Four over-temperature probes screw into bosses sunk in the jacket of a furnace heater. The ports in the jacket are wider than the bosses, so each boss needs a seat that spans its port and holds it central. We need 600 a year.

Measure from the port's centre on the jacket's surface:

- Jacket: stainless 304, 200 mm outside radius, 15 mm port.
- Boss: stainless 304, 14 mm outside, from 5.5 mm below the surface to 2.5 mm above it. It is fixed in the seat first, and the two are then fixed centrally on the port.
- Cable saddle: 60 mm long, its near edge 12.9 mm above the port's centre round the jacket.
- Cradle: needs smooth jacket from 16 mm below the port's centre.

The jacket runs at up to 370 °C in air. The seat takes the spanner's torque when a probe is fitted. Copper, zinc and paint are not allowed.

A thin plate on the jacket is enough to bridge a 15 mm port and hold the boss. I use 1.5 mm stainless 304, which welds to boss and jacket and needs no coating.

The plate is laser-cut and then rolled to the jacket's 200 mm radius. Left flat, its long edges would stand off by 12² / 400 = 0.36 mm, a quarter of the sheet's thickness, and the weld would have to fill that.

The hole is 14.2 mm, so the 14 mm boss drops through with 0.1 mm all round. The boss then stands 1 mm above the plate, which gives the weld a corner to lie in.

The outline is 76 mm long and 24 wide, with round ends. At that width it overlaps the port by 4.5 mm on each side, yet stays about 0.9 mm clear of the saddle and 4 mm clear of the cradle's zone.

The model, in CadQuery:

```python
"""Probe pad. The origin is on the jacket's axis, which runs along Y; the port's centre on the jacket's surface is at Z = 200."""

import cadquery as cq

JACKET_R = 200
THIN = 1.5
PAD_L, PAD_W = 76, 24
PAD_HOLE = 14.2

outline = (
    cq.Workplane("XY")
    .slot2D(PAD_L, PAD_W, 90)
    .circle(PAD_HOLE / 2)
    .extrude(2 * JACKET_R)
)

plate = (
    cq.Workplane("XZ")
    .circle(JACKET_R + THIN)
    .circle(JACKET_R)
    .extrude(PAD_L, both=True)
    .intersect(outline)
)

result = plate
```
